- Middle plate of a pedal drive; everything inside the housing mounts on it.
- Datum: crank axis; x back, y up, in mm.
- Welded rim round it: inside x -54 to 268, y -64 to 272; top falls 34° from about x = 10.
- Crank hub: 43 spigot, four M6 on 57, at 0°.
- Layshaft hub at (50, 125): 36 spigot, four M5 on 49, at 45°.
- Motor at (172, 55): 25 pilot, four M5 on 60, at 45°; moves ±10.5 level.
- Idler: M8 bolt with square neck, x 28 to 50, y = 72.
- Cover posts, M4: (4, 56), (238, -34), (238, 70), (5, 245).
- Mains inlet through the rear rim, y = 12, in a cut-out 47.5 high; over it a 10 mm socket for the lift's lead, y = 52.
- Braking resistor at (70, 0), heat sink behind it.
- Crank's index sensor, M8 x 1, screwed into the plate at (-28, 28).
- Two lugs, each on two M4, for the jack screws that push idler and motor.
- Also supply, circuit board, leads, earth.
- Hung by a bar welded along the slope. Load: 300 N, 166 out from the plate. 150 a year.

One flat plate keeps both shafts, motor and idler in line, and laser cutting makes its many openings without a tool. A pedal push rocks it with 300 × 0.166 = 50 N m, so it is 6 mm S355. That also gives the small screws full threads in the plate itself.

The hubs' spigots pass through 43.4 and 36.4 mm holes. The motor has five level slots, one for its pilot and four for its screws, each with 21 mm of travel to tighten the belt. The idler's slot is 9 mm wide, so the bolt's square neck slides but can't turn.

Notches at the rear edge make room for the inlet and the socket over it, and one at the top for a lead. Three 10 mm holes take leads from face to face.

Small holes are drilled and tapped after the rim is welded on, so distortion can't move them. The coat is masked at the earth points and under resistor and heat sink.

The model, in build123d:

```python
"""Chassis."""

import functools
import math
from build123d import *

DOWN = (Align.CENTER, Align.CENTER, Align.MAX)
SIDES = (-1, 1)
CORNERS = ((-1, -1), (1, -1), (1, 1), (-1, 1))
CLEAR = {3: 3.4, 4: 4.5, 5: 5.5, 6: 6.6, 8: 9}  # ISO 273 medium


def sin(angle):
    return math.sin(math.radians(angle))


def cos(angle):
    return math.cos(math.radians(angle))


def tan(angle):
    return math.tan(math.radians(angle))


def polar(radius, angle, centre=(0, 0)):
    return centre[0] + radius * cos(angle), centre[1] + radius * sin(angle)


def grid(dx, dy, centre=(0, 0)):
    return [(centre[0] + a * dx, centre[1] + b * dy) for a, b in CORNERS]


ARM = 30
SLOPE = 34
KNEE = (-345, 1024)
RAIL_T = 16
CRANK = (-391, 721)
FRONT, BOTTOM, TOP, BROW, WAIST = -56, -66, 274, 3, 70
BAND_T = 2
CROWN = KNEE[0] - CRANK[0] - (ARM + RAIL_T - BAND_T - (KNEE[1] - CRANK[1] - TOP) * cos(SLOPE)) / sin(SLOPE)  # where the top starts to slope
REAR = 270
OUTLINE = [(FRONT, BOTTOM, 40), (REAR, BOTTOM, 40), (REAR, TOP - (REAR - CROWN) * tan(SLOPE), 40), (CROWN, TOP, 40),
           (FRONT + (TOP - WAIST) * tan(BROW), TOP, 25), (FRONT, WAIST, 2000)]  # corners and their radii
PLATE_T = 6
FACE = PLATE_T / 2
POSTS = ((4, 56), (238, -34), (238, 70))  # one in front, two at the rear
TOP_POST = (5, 245)
COOLER_AT = (70, 0)  # braking resistor on the near face of the chassis, heat sink and fan behind it
INLET_V = 12
INLET_ROOM = 54
PANEL_V = 24
INLET_NOTCH = (17, 78)
LEAD_U = -16
LAY, MOTOR, MOTOR_TRAVEL = (50, 125), (172, 55), 21  # for a belt PJ 559; the level slots give a path of 543 to 575
MOTOR_WAY = math.degrees(math.atan2(LAY[1] - MOTOR[1], LAY[0] - MOTOR[0]))
IDLER_AT, IDLER_SLOT = (35.5, 72), (28, 50)  # for a belt PJ 483; the slot gives a path of 493 to 468
JACK_LUG = (28, 10, 10)
JACK_SCREW_X = 9
JACKS = ((IDLER_AT, 0, 35), (MOTOR, MOTOR_WAY, 61))  # what it pushes, the way to the lug, and how far
CRANK_HUB = dict(bearing=6003, body=43, flange=70, pcd=57, screw=6, turn=0, seats=(-40, 14))
LAY_HUB = dict(bearing=6001, body=36, flange=60, pcd=49, screw=5, turn=45, seats=(-20, 0))
MOTOR_PILOT = 25
MOTOR_PCD = 60
INDEX_R = 39.5
INDEX_TURN = 135
SUPPLY_AT = (150, -23)
SUPPLY_SCREWS = grid(42, 22, SUPPLY_AT)
RESISTOR_HOLES = ((-17.5, -18.5), (17.5, 18.5))
BOARD_AT = (10, 190)
BOARD_HOLES = [*grid(40.5, 30.5), (80.5, -30.5), (80.5, 7)]
WAYS, WAY_HOLE = ((-33, 138), (218, -36), (105, 28)), 10  # grommets through the chassis
INLET_EARTH, SUPPLY_EARTH = (234, 52), (229, -52)
CLIP_REACH = 10
LANE = [polar(14, 270 - SLOPE, polar(along, -SLOPE, (CROWN, TOP))) for along in (255, 228, 166, 138)]  # of the supply's lead
CLIPS = [(LANE[1], 270 - SLOPE), (LANE[2], 270 - SLOPE), ((22, 232), 90), ((-38, 90), 0)]  # the cable's place, and the way to the screw


def rounded(corners):
    """A face through (x, y) or (x, y, radius) corners."""
    with BuildSketch() as face:
        Polygon(*[c[:2] for c in corners], align=None)
        for x, y, radius in (c for c in corners if len(c) == 3):
            fillet(face.vertices().sort_by_distance((x, y, 0))[0], radius)
    return face.sketch


def holes(d, places, plane=Plane.XY, depth=None):
    """Plain holes into a plane, or right through it."""
    with Locations(*[plane.location * Pos(*place) for place in places]):
        Cylinder(d / 2, depth or 3000, align=DOWN if depth else (Align.CENTER,) * 3, mode=Mode.SUBTRACT)


@functools.cache
def housing_outline(inset=0):
    with BuildSketch() as outline:
        add(rounded(OUTLINE))
        if inset:
            offset(amount=-inset)
    return outline.sketch


def hub_screws(hub, centre=(0, 0)):
    return [polar(hub["pcd"] / 2, hub["turn"] + 90 * k, centre) for k in range(4)]


def motor_screws(centre=(0, 0)):
    """All four stand clear of the belt's runs, so a key reaches them with the belt tight."""
    return [polar(MOTOR_PCD / 2, 45 + 90 * k, centre) for k in range(4)]


def resistor_screws():
    return [tuple((Pos(*COOLER_AT) * Rot(0, 0, 90) * Pos(*hole)).position)[:2] for hole in RESISTOR_HOLES]


def board_screws():
    return [(BOARD_AT[0] + x, BOARD_AT[1] + y) for x, y in BOARD_HOLES]


def clip_screws():
    return [polar(CLIP_REACH, turn, place) for place, turn in CLIPS]


def jack_screws():
    return [polar(side * JACK_SCREW_X, way + 90, polar(far + JACK_LUG[2] / 2, way, centre)) for centre, way, far in JACKS for side in SIDES]


def chassis_threads():
    return {3: board_screws(), 4: [*clip_screws(), *jack_screws(), INLET_EARTH, SUPPLY_EARTH], 8: [polar(INDEX_R, INDEX_TURN)]}


with BuildPart() as chassis:
    with BuildSketch():
        add(housing_outline(BAND_T))
        with Locations((REAR, INLET_V)):
            RectangleRounded(100, INLET_ROOM, 6, mode=Mode.SUBTRACT)
        with Locations((REAR, PANEL_V)):
            RectangleRounded(52, INLET_NOTCH[1], 6, mode=Mode.SUBTRACT)
        with Locations((LEAD_U, TOP)):
            RectangleRounded(18, 64, 6, mode=Mode.SUBTRACT)  # for the handset's lead
        with Locations((sum(IDLER_SLOT) / 2, IDLER_AT[1])):
            SlotCenterToCenter(IDLER_SLOT[1] - IDLER_SLOT[0], CLEAR[8], mode=Mode.SUBTRACT)
        with Locations(MOTOR):
            SlotCenterToCenter(MOTOR_TRAVEL, MOTOR_PILOT + 0.4, mode=Mode.SUBTRACT)
        with Locations(*motor_screws(MOTOR)):
            SlotCenterToCenter(MOTOR_TRAVEL, CLEAR[5], mode=Mode.SUBTRACT)
    extrude(amount=FACE, both=True)
    for hub, centre in ((CRANK_HUB, (0, 0)), (LAY_HUB, LAY)):
        holes(hub["body"] + 0.4, [centre])
        holes(CLEAR[hub["screw"]], hub_screws(hub, centre))
    holes(CLEAR[4], [*POSTS, TOP_POST, *resistor_screws()])
    holes(CLEAR[3], SUPPLY_SCREWS)
    holes(WAY_HOLE, WAYS)
    for d, places in chassis_threads().items():
        holes(d, places)

result = chassis.part
```
